A toy quadcopter holds its height by a pressure sensor on its flight board. Gusts from the propellers and light through the red shell disturb the reading, so the sensor needs a cover that air can still pass slowly.

- Datum: the board's top face, at the sensor's centre.
- Sensor: 2.5 x 2 mm, 1 mm tall, with its port on top.
- Free area on the board: 7 x 7 mm round the sensor; 12 mm of free height.
- The cover must not press hard on the sensor or seal its port.
- It must stay on through shaking and a 1 m fall.
- 60,000 a year, fitted by hand.

Open-cell foam does the whole job: air seeps through it, while gusts and light are damped. It is cut from sheet with a steel-rule die, the cheapest way to make a plain block.

The pad is 6 x 6 mm, which leaves a rim of at least 1.75 mm round the sensor. Only this rim is stuck to the board, so no glue reaches the port. At 4 mm thick, the foam gives by 1 mm over the sensor and still has 3 mm above it.

It needs no pocket for the sensor, and so no second cut. The corners are rounded to 0.8 mm.

The model, in OpenSCAD:

```openscad
// Barometer pad. Open-cell foam, stuck to the board by its rim only: it gives over the sensor and leaves its port open to the air.

$fn = 96;

foam_size = [6, 6, 4];
foam_round = 0.8;

module rounded_rectangle(size, r) {
    offset(r = r)
        square([size[0] - 2 * r, size[1] - 2 * r], center = true);
}

linear_extrude(height = foam_size[2])
    rounded_rectangle(foam_size, foam_round);
```
